Design one phase of a three-phase, star-connected motor winding, cast in resin and cooled by water.

- Core: twelve teeth at 30°, 17.5 mm long, each 1.6 mm wide plus 0.15 mm of insulation per side, between radii 6.2 and 10.2 mm. Slot openings are 1.1 mm. Fourteen magnet poles turn outside.
- The phase may use four teeth. With one turn on each, the motor would run at 4,500 rpm/V; 500 is wanted.
- Start: the lead's joint, at radius 10 mm on the lead exit's line, 5.25 mm behind the core.
- End: the star point, at radius 7.9 mm, 152° clockwise from the exit seen from the front, at the same depth.
- Resin ends 2.9 mm in front of the core and 6.75 mm behind.
- Current 17 A, steady; at most 0.18 ohm cold.
- 6,000 a year.

Speed per volt is inversely proportional to the turns, so 4,500 / 500 asks for nine on each tooth. With fourteen poles over twelve teeth, the phase takes two neighbouring teeth and the two opposite them. Neighbours are wound in opposite senses, and so are opposite teeth, so that all four voltages add.

The wire is enamelled copper, 0.5 mm. About 1.7 m of it gives 0.15 ohm. Six turns lie against the tooth and three over them, at 0.6 mm pitch. The front end turns rise 2.2 mm, which leaves 0.7 mm of resin over them.

One unbroken wire makes all four coils, so the only joints are at the lead and the star point. Its links run behind the core at 3.3 and 3.9 mm, and both ends at 5.25 mm, so that crossing runs stay apart.

CAD program (build123d, mm):

```python
"""Winding U."""

import functools
import math
from build123d import *

teeth = 12
stack_length = 17.5
insulation = 0.15
wire_d = 0.5
wire_pitch, wire_bend_r, lane_bend_r = 0.6, 0.6, 3
inner_layer = [(6.6 + wire_pitch * k, 1.25) for k in range(6)]  # along the tooth, and from its middle
outer_layer = [(9.5 - wire_pitch * k, 1.8) for k in range(3)]
phase_coils = [(0, 1), (1, -1), (6, -1), (7, 1)]  # tooth, and sense of winding
crossover_rise = (0.4, 0.6)
short_link_level, long_link_level, lead_level = 3.3, 3.9, 5.25
first_link_r, long_link_lane, last_link_lane = 8.4, (8.1, 7.8, 7.7, 7.6), (7,)
lead_lane, star_lane = (6.9, 6.9, 6.9), (8.9, 8.9, 8.9)
splice_length, splice_approach = 4, 1
exit_angle = 225
lead_spacing = 2.6
lead_offsets = {"U": 0, "V": lead_spacing, "W": -lead_spacing}
joint_r = 10
first_tooth = exit_angle - math.degrees(math.atan2(inner_layer[0][1], inner_layer[0][0]))


def polar(r, angle, z=0):
    return Vector(r, 0, z).rotate(Axis.Z, angle)


def tooth_angle(tooth):
    return first_tooth + tooth * 360 / teeth


def coil_legs(tooth, sense):
    """Where the wire runs through the two slots beside a tooth, in the order of winding."""
    return [Vector(x, side * y).rotate(Axis.Z, tooth_angle(tooth)) for x, y in inner_layer + outer_layer for side in (sense, -sense)]


def end_turns(legs):
    """Corners (point, radius) of the half turns from leg to leg; at the rear, the outer layer crosses over the inner one."""
    corners, last_inner = [], 2 * len(inner_layer) - 1
    for k, (a, b) in enumerate(zip(legs, legs[1:])):
        r = (b - a).length / 2
        rise = 0 if k < last_inner else crossover_rise[k > last_inner]
        z = -insulation - rise - r if k % 2 else stack_length + insulation + r
        corners += [(a + Vector(0, 0, z), r), (b + Vector(0, 0, z), r)]
    return corners


def angle_of(point):
    return math.degrees(math.atan2(point.Y, point.X))


def lane(start, end, way, radii):
    """Corners of a run round the motor's axis between two points, anticlockwise for way = 1."""
    turn = (way * (angle_of(end) - angle_of(start))) % 360
    return [(polar(r, angle_of(start) + way * turn * (k + 1) / (len(radii) + 1)), lane_bend_r) for k, r in enumerate(radii)]


def link(level, start, between, end):
    """Corners of a run behind the coils, with the bends at its two ends."""
    return [(point + Vector(0, 0, -level), r) for point, r in [(start, wire_bend_r), *between, (end, wire_bend_r)]]


def splice_frame():
    """Middle of the star point's lap splice; x points outward and y along the wires."""
    end = coil_legs(*phase_coils[-1])[-1]
    angle = angle_of(end) + math.degrees(math.asin((splice_length / 2 + splice_approach) / end.length))
    return Location(polar(end.dot(polar(1, angle)), angle), (0, 0, angle))


def lead_joint(side):
    """Where a lead's insulation ends; z points out along the lead."""
    return Rot(0, 0, exit_angle) * Location((joint_r, side, -lead_level), (0, 90, 0))


def winding_corners(phase):
    """One phase as a single wire: from its lead's joint round four teeth to the star point."""
    number = list(lead_offsets).index(phase)
    coils = [coil_legs(tooth + number * teeth // 3, sense) for tooth, sense in phase_coils]
    start, end = coils[0][0], coils[-1][-1]
    side = lead_offsets[phase]

    joint = lead_joint(side).position + Vector(0, 0, lead_level)
    elbow = Vector(math.sqrt(start.length ** 2 - side ** 2), side).rotate(Axis.Z, exit_angle)
    way_in = [(elbow, wire_bend_r), *lane(elbow, start, math.copysign(1, side), lead_lane)] if side else []
    corners = link(lead_level, joint, way_in, start)

    first, second, third, fourth = coils
    corners += end_turns(first) + link(short_link_level, first[-1], [(second[0].normalized() * first_link_r, wire_bend_r)], second[0])
    corners += end_turns(second) + link(long_link_level, second[-1], lane(second[-1], third[0], 1, long_link_lane), third[0])
    corners += end_turns(third) + link(short_link_level, third[-1], lane(third[-1], fourth[0], 1, last_link_lane), fourth[0])
    corners += end_turns(fourth)

    # V comes to the splice from one side, U and W from the other
    across, way = {"U": (0, 1), "V": (-wire_d, -1), "W": (wire_d, 1)}[phase]
    mouth, tip = [(splice_frame() * Pos(across, way * y)).position for y in (-splice_length / 2 - 2 * splice_approach, splice_length / 2)]
    way_out = [*lane(end, mouth, way, star_lane), (mouth, lane_bend_r / 2)] if across else []
    return corners + link(lead_level, end, way_out, tip)


def winding_path(phase):
    corners = winding_corners(phase)
    with BuildLine() as path:
        here = corners[0][0]
        for (before, _), (corner, r), (after, _) in zip(corners, corners[1:], corners[2:]):
            into, out = (corner - before).normalized(), (after - corner).normalized()
            cut = r * math.tan(math.radians(into.get_angle(out)) / 2)
            if (corner - into * cut - here).length > 1e-6:
                Line(here, corner - into * cut)
            here = corner + out * cut
            TangentArc(corner - into * cut, here, tangent=into)
        Line(here, corners[-1][0])
    return path.wire()


@functools.cache
def make_winding(phase):
    path = winding_path(phase)
    with BuildPart() as part:
        with BuildSketch(Plane(path @ 0, z_dir=path % 0)):
            Circle(wire_d / 2)
        sweep(path=path)
    return part.part


result = make_winding('U')
```
